- Pulls a tap's inlet nipple against a gasket on the wall union.
- All distances run from the tap body's axis toward the wall.
- Nipple: 18.8 mm journal up to 50 mm, then a flange 23.8 mm across and 3.5 mm thick.
- Union: external G3/4 thread from 55.1 to 69.1 mm. Its wider crank begins at 72.1 mm.
- A fixed sleeve, 32 mm across, ends at 39 mm; the nut continues its line.
- A sliding cover plate with a 32.4 mm hole grips the nut by an O-ring at 57.8 mm, and later hides all beyond 55 mm.
- Load: 1.1 kN from a 25 bar test, and 24 Nm of bending.
- Must be tightened on site without marking what shows.
- Steam, splashes, cleaners.
- 8,000 a year (two on each tap).

The visible half should look like plain round stem, and the hidden half must take a spanner. So the nut is a 32 mm cylinder from 39.2 to 70 mm, with six flats, 30 mm across, on its last 11 mm. The cover plate hides them later. Before the crank there is 13 mm of room for the spanner's jaw.

A 19 mm bore runs on the nipple's journal, and its end face at 50 mm pulls on the flange. The G3/4 thread has a 4.5 mm relief at its root, 26.8 mm across, so that the tool can run out.

The wall is 2.6 mm at the relief, where 24 Nm gives 24,000 ÷ 1,630 mm³ = 15 MPa. Under the flats 1.8 mm is left over the thread. Brass CW617N is turned, threaded and milled, then chromed.

CAD program (OpenSCAD, mm):

```openscad
// Union nut.

$fn = 96;

EDGE = 0.3;  // broken edges
LEAD = 0.6;  // lead-in for the cover plate's O-ring
SLEEVE_D = 32;
JOURNAL_D = 19;
FLANGE_AT = 50;
NUT_START = 39.2;
NUT_END = 70;
NUT_FLATS = 11;  // 13 mm for a spanner's jaw before the union's crank
NUT_AF = 30;
NUT_RELIEF_D = 26.8;
NUT_RELIEF = 4.5;
G34 = 26.44;
eps = 0.01;

module nut() {
    rotate_extrude()
        polygon([
            [JOURNAL_D / 2, NUT_START],
            [SLEEVE_D / 2 - EDGE, NUT_START],
            [SLEEVE_D / 2, NUT_START + EDGE],
            [SLEEVE_D / 2, NUT_END - LEAD],
            [SLEEVE_D / 2 - LEAD, NUT_END],
            [G34 / 2, NUT_END],
            [G34 / 2, FLANGE_AT + NUT_RELIEF],
            [NUT_RELIEF_D / 2, FLANGE_AT + NUT_RELIEF],
            [NUT_RELIEF_D / 2, FLANGE_AT],
            [JOURNAL_D / 2 + EDGE, FLANGE_AT],
            [JOURNAL_D / 2, FLANGE_AT - EDGE],
        ]);
}

// spanner flats, under the cover plate
module flats() {
    translate([0, 0, NUT_END - NUT_FLATS])
        linear_extrude(NUT_FLATS + eps)
            difference() {
                circle(r = SLEEVE_D);
                circle(d = NUT_AF / cos(30), $fn = 6);
            }
}

difference() {
    nut();
    flats();
}
```
